Two of these close the top and bottom of a pipe wrench's fixed tier, a box 250 mm high. Datum: the pipe's axis, x rearward. Pipe up to 244 mm enters from the front. Opposed jaws slide along y between walls with inner faces at x = ±100.5; their end caps, at y = ±445, each take 742 kN outward. The front walls, 250 mm high, are welded over the plates' front edges; the rear walls stand between the plates. A 60 mm back wall starts at x = 140.5. Posts of 200 x 120 stand at (355, ±535). Tubes of 120 pass through at (672, -335) and (790, -32). A rail of radius 320 lies on the upper one: M12 screws at ±15, 46, 80 and 102°, 16 mm dowels at ±30 and 91°. Screws above must be reached at radius 275 (0, ±53°) and 365 (0, ±58°). Hoses drop through near (547, -140). Mud everywhere. 60 a year.

The jaws try to spread the throat, so metal behind it matters most. I use 30 mm S355. On the centre line behind the throat, 355 mm of plate runs unbroken but for two access holes. With its twin and the back wall, the plain section sees about 92 MPa at 742 kN; the throat's edge will see more, so it is a smooth half circle of 130 mm radius, 8 mm clear of the largest pipe.

At the caps the plate stops at y = ±443, so they bear on the walls alone. At the back it spreads to carry the posts and the tubes; the tubes' holes are 0.4 mm over size for welding. One large window passes the hoses, and two at the sides let mud out.

Top and bottom are one shape, cut from plate. After welding, both are drilled for the rail's screws and reamed for the dowels, because the rail must sit true on the finished box. The top plate's countersinks face into the box, where a plain countersink can't reach: they are cut from above with a back countersink, whose cutter is put on its bar inside the box. The screws' key comes up through the same holes in the bottom plate. The six access holes are 24 mm.

CAD program (build123d, mm):

```python
"""Lower plate."""

from math import atan2, cos, degrees, dist, radians, sin, tan
from build123d import *

SIDES = (-1, 1)  # the machine's left (-y) and right (+y) side
WELD_GAP = 0.4  # a hole is this much larger than the boss welded into it
CLEAR = {3: 3.4, 5: 5.5, 6: 6.6, 8: 9, 10: 11, 12: 13.5, 16: 17.5, 20: 22, 24: 25}  # ISO 273 clearance holes
SINK = 2.24  # ISO 10642 head, in screw diameters
TIER_T = 30
THROAT, TUNNEL, WALL_T, CAP_Y = 130, 100.5, 40, 445
WELD_LEDGE = 18
PLATE_END = CAP_Y - 2
POST_X = 355
POST_Y = 535
POST_L = 200
POST_W = 120
FRAME_X, FRAME_Y = POST_X + POST_L / 2, POST_Y + POST_W / 2
TRACK_R = 320
TRACK_SCREWS, TRACK_DOWELS = (-102, -80, -46, -15, 15, 46, 80, 102), (-91, -30, 30, 91)
INNER_ROW, OUTER_ROW = TRACK_R - 45, TRACK_R + 45
KEY_HOLES, KEY_HOLE_D = [(r, k * a) for r, a in ((INNER_ROW, 53), (OUTER_ROW, 58)) for k in (-1, 0, 1)], 24
DOWEL = 16
DOWEL_PRESS = 0.03
TORQUE_ANCHORS = [(672, -335), (790, -32)]
ANCHOR_D = 120
LOWER_REAR = [(FRAME_X + 12, -470, 40), (735, -402, 80), (895, 0, 80), (FRAME_X + 12, 330, 100)]  # the rear edge, round both tubes
TAIL_WINDOW = [(485, -290, 30), (600, -240, 40), (700, -130, 40), (680, 40, 40), (485, 200, 30)]  # the windows pass hoses and mud
SIDE_WINDOWS, SIDE_WINDOW = [(320, s * 385) for s in SIDES], (170, 120, 45)


def polar(r, angle, centre=(0, 0)):
    return centre[0] + r * cos(radians(angle)), centre[1] + r * sin(radians(angle))


def heading(a, b):
    return degrees(atan2(b[1] - a[1], b[0] - a[0]))


def closed(bends):
    """The face inside a chain of (entry, crown, exit) arcs and plain corners, joined by straight lines."""
    edges = []
    for (entry, crown, leave), (following, _, _) in zip(bends, bends[1:] + bends[:1]):
        if crown:
            edges.append(Edge.make_three_point_arc(entry, crown, leave))
        if dist(leave, following) > 1e-6:
            edges.append(Edge.make_line(leave, following))
    return Face(Wire(edges))


def outline(corners):
    """A plate outline through corners (x, y) or (x, y, radius), anticlockwise."""
    bends = []
    for before, (x, y, *radius), after in zip(corners[-1:] + corners[:-1], corners, corners[1:] + corners[:1]):
        back, on = heading((x, y), before), heading((x, y), after)
        half = ((on - back + 180) % 360 - 180) / 2
        r = radius[0] if radius else 0
        leg, inset = r / abs(tan(radians(half))), r / abs(sin(radians(half))) - r
        bends.append((polar(leg, back, (x, y)), r and polar(inset, back + half, (x, y)), polar(leg, on, (x, y))))
    return closed(bends)


def drill(points, d, z, depth=None, up=False):
    """Holes along z from the face at z, downward unless up; through if no depth is given."""
    with Locations(*[Pos(x, y, z) * Rot(180 * up, 0, 0) for x, y in points]):
        Cylinder(d / 2, depth or 1000, align=(Align.CENTER, Align.CENTER, Align.MAX), mode=Mode.SUBTRACT)


def countersink(points, d, z, up=False):
    """Through holes for ISO 10642 screws, their heads flush with the face at z."""
    with Locations(*[Pos(x, y, z) * Rot(180 * up, 0, 0) for x, y in points]):
        CounterSinkHole(CLEAR[d] / 2, SINK * d / 2, counter_sink_angle=90)


WALL_X = TUNNEL + WALL_T
RIGHT_EDGE = [(-TUNNEL, PLATE_END), (-TUNNEL, THROAT), (THROAT, THROAT, THROAT)]
THROAT_EDGE = RIGHT_EDGE + [(x, -y, *radius) for x, y, *radius in RIGHT_EDGE[::-1]]
TRACK_HOLES, TRACK_DOWEL_HOLES = ([polar(TRACK_R, a) for a in angles] for angles in (TRACK_SCREWS, TRACK_DOWELS))
DOWEL_HOLE = DOWEL - DOWEL_PRESS

left = [(WALL_X + WELD_LEDGE, -PLATE_END), (245, -FRAME_Y - 12), (FRAME_X + 12, -FRAME_Y - 12, 12)]
with BuildPart() as plate:
    with BuildSketch():
        add(outline(THROAT_EDGE + left + LOWER_REAR + [(x, -y, *radius) for x, y, *radius in left[::-1]]))
        add(outline(TAIL_WINDOW), mode=Mode.SUBTRACT)
        with Locations(SIDE_WINDOWS):
            RectangleRounded(*SIDE_WINDOW, mode=Mode.SUBTRACT)
    extrude(amount=TIER_T)
    drill(TORQUE_ANCHORS, ANCHOR_D + WELD_GAP, TIER_T)
    drill([polar(r, a) for r, a in KEY_HOLES], KEY_HOLE_D, TIER_T)
    countersink(TRACK_HOLES, 12, 0, up=True)
    drill(TRACK_DOWEL_HOLES, DOWEL_HOLE, TIER_T)

result = plate.part
```
